Inside the base of a serving robot, a 4.5 kg battery 140 mm wide, 240 mm long and 76 mm high rests on the steel floor plate, and this part must guide it as it slides in from the rear and hold it sideways, upward and at the front; a separate stop closes the rear. With the datum on the floor at the middle of the battery's front face, the plate has holes for M4 at 85 mm to either side, 20 and 100 mm back, and large openings beginning 107 mm to either side. A foam pad 72 by 24 mm and 6 mm thick, centred 59 mm up, should be squeezed to 4 mm against the battery's front, a collision can throw the battery forward at 3 g, and 3,000 are built a year.

The floor already carries the battery's weight, so a top hat of thin sheet over it is enough. I cut and bend it from 1.52 mm DC01 and zinc it. The inside is 142 by 77 mm, which leaves 1 mm of play at each side and above, so the pack slides without jamming. The hat covers only the front 116 mm of the battery; the rest needs no roof.

The feet reach 94 mm from the middle, short of the floor's openings. They carry clinch nuts, so the screws come from below and nobody has to reach a spanner in beside the pack.

At the front an 80 mm wide tongue folds down from the roof, 4 mm ahead of the battery, and backs the foam pad. At 3 g the pack pushes with 132 N, 18 mm below the fold: 2.4 N m on a section of 31 mm³, or about 77 MPa. Mild sheet takes that without a rib.

The model, in build123d:

```python
"""Battery cradle. It stands on the floor at z = 0, with the rear at +y; the battery's front face, the brief's datum, lies at y = -25."""

from build123d import *

GA16 = 1.52
CLINCH = {3: (4.2, 6.3, 1.5), 4: (5.4, 7.9, 2), 5: (6.4, 8.7, 2), 6: (8.7, 11, 4)}  # self-clinching nuts: shank, body, height
BATTERY, BATTERY_Y, BATTERY_PLAY = (140, 240, 76), 95, 1
PAD_GAP = 4
BATTERY_END = BATTERY_Y + BATTERY[1] / 2
CRADLE_SCREWS = [(x, y) for y in (-5, 75) for x in (85, -85)]


def beside(points, by):
    """The parallel of an open polyline, to the left of its way."""
    normals = [(Vector(b) - Vector(a)).normalized().rotate(Axis.Z, 90) for a, b in zip(points, points[1:])]
    moved = [Vector(p) + (a + b) * (by / (1 + a.dot(b))) for p, a, b in zip(points, normals[:1] + normals, normals + normals[-1:])]
    return [(p.X, p.Y) for p in moved]


def outline(points, radius=0):
    """A polygon with rounded corners."""
    if sum(a[0] * b[1] - a[1] * b[0] for a, b in zip(points, [*points[1:], points[0]])) < 0:
        points = points[::-1]
    with BuildSketch() as sketch:
        Polygon(*points, align=None)
        if radius:
            fillet(sketch.vertices(), radius)
    return sketch.sketch


def folded(points, t):
    """The section of a bent sheet that lies to the left of a polyline; inside radius one thickness."""
    far = beside(points, t)
    with BuildSketch() as section:
        add(outline([*points, *reversed(far)]))
        for a, b, c, opposite in zip(points, points[1:], points[2:], far[1:]):
            turns_left = (Vector(b) - Vector(a)).cross(Vector(c) - Vector(b)).Z > 0
            for corner, radius in zip((opposite, b) if turns_left else (b, opposite), (t, 2 * t)):
                fillet(section.vertices().sort_by_distance((*corner, 0))[0], radius)
    return section.sketch


def holes(*patterns):
    """Circles from pairs of places and diameter. Tapped holes are drawn at the major diameter."""
    with BuildSketch() as circles:
        for places, d in patterns:
            with Locations(*places):
                Circle(d / 2)
    return circles.sketch


def hat(inside, height, feet, t):
    """The section of a top hat that stands on z = 0."""
    return folded([(-feet, 0), (-inside / 2, 0), (-inside / 2, height), (inside / 2, height), (inside / 2, 0), (feet, 0)], t)


width, length, height = BATTERY
front, roof = BATTERY_END - length - PAD_GAP, height + BATTERY_PLAY
with BuildPart() as cradle:
    extrude(Plane.XZ.offset(-front - 4) * hat(width + 2 * BATTERY_PLAY, roof, 94, GA16), 116, dir=(0, 1, 0))
    extrude(Plane.YZ * folded([(front, 45), (front, roof), (front + 6, roof)], GA16), 40, both=True)
    extrude(holes((CRADLE_SCREWS, CLINCH[4][0])), roof, mode=Mode.SUBTRACT)

result = cradle.part
```
